- Turns a water-jet tube when a small hydraulic cylinder pushes or pulls; 40 a year.
- Datum: the tube's axis and the robot's centre plane.
- Tube: stainless, 42 mm outside, passing straight through the lever.
- Cylinder pin: 12 mm, 111 mm behind the axis and 5 mm above it.
- The rod's eye is 14 mm wide and centred on the robot's centre plane. The lever stands to the left of it.
- Force at the pin: up to 4.6 kN, at worst square to the lever.
- Room to the left: a camera begins its mounting 40 mm from the centre plane.
- Spare hole: M8, 45 mm from the pin toward the tube, closed by an M8x12 screw from the eye's side.
- Under water, in sludge, with stones about.

The eye sits beside the lever, not in a fork, so the pull both bends and twists it. That calls for a thick plain plate: 15 mm 304, laser-cut, the pin's hole reamed. Its near face lies 7.5 mm from the centre plane, half a millimetre clear of the eye.

The lever narrows to about 30 mm at its waist, 64 mm from the pin. There 4.6 kN bends it to about 130 MPa. The eye's 15 mm offset adds some 40 MPa of shear, and together they come to about 150, against a yield of 205.

Round the tube it is a ring of 32 mm radius, which leaves over 10 mm of metal and a full circle for the weld. The hole is 42.4 mm, so the lever slides along the tube to its place. Hollow curves lead from ring to arm without a sharp corner. An M8 thread lies 45 mm from the pin.

CAD program (CadQuery, mm):

```python
"""Jet lever. The origin is on the tube's axis at the plate's mid-thickness, 15 mm left of the robot's centre plane; x is forward, y up, z to the right."""

from math import acos, atan2, cos, degrees, dist, hypot, radians, sin
import cadquery as cq


def polar(centre, r, angle):
    return centre[0] + r * cos(radians(angle)), centre[1] + r * sin(radians(angle))


def heading(a, b):
    return degrees(atan2(b[1] - a[1], b[0] - a[0]))


AUGER = (696, 269)
HOOD_R = 210
ROOF_SLOPE = 11
ROOF = polar(AUGER, HOOD_R, 90 + ROOF_SLOPE)
JET_ALONG = 120
JET_UP = 51
JET_D = 42
JET = polar(polar(ROOF, JET_ALONG, ROOF_SLOPE), JET_UP, 90 + ROOF_SLOPE)
LEVER_PIN = (653, 553)
LEVER_T = 15
SMALL_PIN = 12
LEVER_SPARE = 45


def outline(*corners):
    """A closed wire: a band laid anticlockwise round circles (x, y, r): r = 0 is a sharp corner, r < 0 a hollow one."""
    runs = []
    for (x0, y0, r0), (x1, y1, r1) in zip(corners, corners[1:] + corners[:1]):
        lean = (r0 - r1) / hypot(x1 - x0, y1 - y0)
        normal = degrees(atan2(y1 - y0, x1 - x0) - acos(round(lean) if abs(lean) > 1 - 1e-9 else lean))
        runs.append((polar((x0, y0), r0, normal), polar((x1, y1), r1, normal), normal))
    sketch = cq.Workplane("XY").moveTo(*runs[-1][1])
    for (x, y, r), (_, _, before), (leave, end, after) in zip(corners, runs[-1:] + runs[:-1], runs):
        if r:
            sweep = (after - before) % 360 if r > 0 else -((before - after) % 360)
            sketch = sketch.threePointArc(polar((x, y), r, before + sweep / 2), leave)
        if dist(leave, end) > 1e-4:
            sketch = sketch.lineTo(*end)
    return sketch.close()


def plate(shape, t, *holes):
    """A plate of that outline, t thick about z = 0, with rows of round holes (diameter, centres)."""
    for d, centres in holes:
        shape = shape.pushPoints(centres).circle(d / 2)
    return shape.extrude(t).translate((0, 0, -t / 2))


LEVER_SPARE_AT = polar(LEVER_PIN, LEVER_SPARE, heading(LEVER_PIN, JET))

end, spare = [(x - JET[0], z - JET[1]) for x, z in (LEVER_PIN, LEVER_SPARE_AT)]
shape = outline((0, 0, 32), (-46, 36, -20), (*end, 14), (-48, -34, -20))

result = plate(shape, LEVER_T, (JET_D + 0.4, [(0, 0)]), (SMALL_PIN, [end]), (8, [spare]))
```
